An upright pipe in a screw compressor's tank is held only at its foot and would shake with the rotors' pulses. It needs a support further up. Positions are x, y, z in mm: x from the steel wall beside the pipe, y and z from the centre of the pipe's port in that wall.

- Pipe: stainless, 42 mm outside, upright axis at x = 58.8, y = 0. It bends over at the top, on an axis at z = 269.
- Wall: one 11 mm hole at y = -37, z = 96, with an M10 thread that begins 14.8 mm behind the wall's face, for a screw with a 16 mm head.
- Another pipe's foot begins on the wall at y = 14.
- Pulses come at 187 to 260 Hz. The pipe's first natural frequency should be at least a fifth above them.
- The pipe is fitted with this support already on it.
- Oil mist, 80 °C, some condensed water.
- 3,000 a year.

Holding the pipe near mid-height raises its frequency. The stay grips it at z = 118 to 122, so the free upright shrinks from 269 to 147 mm. I estimate about 320 Hz, to be confirmed by a knock test.

It is an angle of 4 mm 304 sheet, laser cut and bent once, in steel that welds to the pipe. One leg lies on the wall, with an 11 mm hole for the M10 screw. The other reaches out 51 mm as a shelf, stiff against sideways motion because it lies flat in that plane.

The shelf ends in an arc of 42.2 mm diameter that takes in about 100° of the pipe. Being open, it slides on from the side, and gives some 38 mm of weld.

The shelf's free corner is cut off at a slant, starting 12 mm from the wall, clear of the bend. The stay stops at y = 12, 2 mm short of the other pipe's foot.

The model, in build123d:

```python
"""Riser stay. x starts at the wall, as in the brief; y and z start at the compressor's own zero, with the centre of the pipe's port at y = -11, z = 107."""

from build123d import *

M10_CLEAR = 11
PX = (1, 0, 0)
DRILL_POINT = 0.3  # of its diameter
DOWEL_D = 8
GASKET_T = 0.8
STAY_SCREW = (-48, 203)
PIPE_D = 42
WELD_GAP = 0.2
RISER_PORT = (-11, 107)
RISER = (58, 269, 62, -57)  # reach from its gasket, height, spout, the spout's bearing from +x
STAY_T, STAY_Z, STAY_Y = 4, 229, (-60, 1)  # the stay keeps the riser's first mode a fifth above the lobes' 260 Hz
STAY_REACH, STAY_LOW, STAY_TIP_Y = 51, 190, -36


def seat(at, way, out=0):
    """A place whose z points along way, out further on."""
    return Location(Plane(Vector(at) + Vector(way) * out, z_dir=way))


def side(y):
    """The upright plane along the rotors at y; its own axes are x and z, and it faces -y."""
    return Plane.XZ.offset(-y)


def level(z):
    return Plane.XY.offset(z)


def turned(*points):
    """The body of a half section, given as (diameter, z)."""
    with BuildPart() as body:
        with BuildSketch(Plane.XZ):
            with BuildLine():
                Polyline(*[(d / 2, z) for d, z in points], close=True)
            make_face()
        revolve(axis=Axis.Z)
    return body.part


def core_d(thread):
    return thread[0] - thread[1]


def drills(holes):
    """The metal that holes take away. A hole is its mouth, its way and its steps: (diameter or thread, depth)."""
    bodies = []
    for at, way, *steps in holes:
        outline, start, core, drilled = [(0, 0)], 0, None, False
        for size, depth in steps:
            d = size[0] if isinstance(size, tuple) else size
            cone = DRILL_POINT * (outline[-1][0] - d) if drilled else 0  # a drill leaves its point
            drilled = d < DOWEL_D or d < 26 and (d == core or depth - start >= 3 * d)
            outline, start, core = outline + [(d, start + cone), (d, depth)], depth, core_d(size) if isinstance(size, tuple) else None
        point = DRILL_POINT * d if d < 26 and d == min(p[0] for p in outline[1:]) else 0
        bodies.append(seat(at, way) * turned(*outline, (0, start + point)))
    return bodies


near, far = STAY_Y
with BuildPart() as stay:
    with BuildSketch(side(far)) as angle:
        Polygon((0, STAY_LOW), (STAY_T, STAY_LOW), (STAY_T, STAY_Z - STAY_T), (STAY_REACH, STAY_Z - STAY_T), (STAY_REACH, STAY_Z), (0, STAY_Z), align=None)
        fillet(angle.vertices().sort_by_distance((0, STAY_Z))[0], 2 * STAY_T)
        fillet(angle.vertices().sort_by_distance((STAY_T, STAY_Z - STAY_T))[0], STAY_T)
    extrude(amount=far - near)
    with BuildSketch(level(STAY_Z)):
        Polygon((3 * STAY_T, near), (STAY_REACH, near), (STAY_REACH, STAY_TIP_Y), align=None)
        with Locations((GASKET_T + RISER[0], RISER_PORT[0])):
            Circle((PIPE_D + WELD_GAP) / 2)
    extrude(amount=-STAY_T, mode=Mode.SUBTRACT)
    add(drills([((0, *STAY_SCREW), PX, (M10_CLEAR, STAY_T))]), mode=Mode.SUBTRACT)

result = stay.part
```
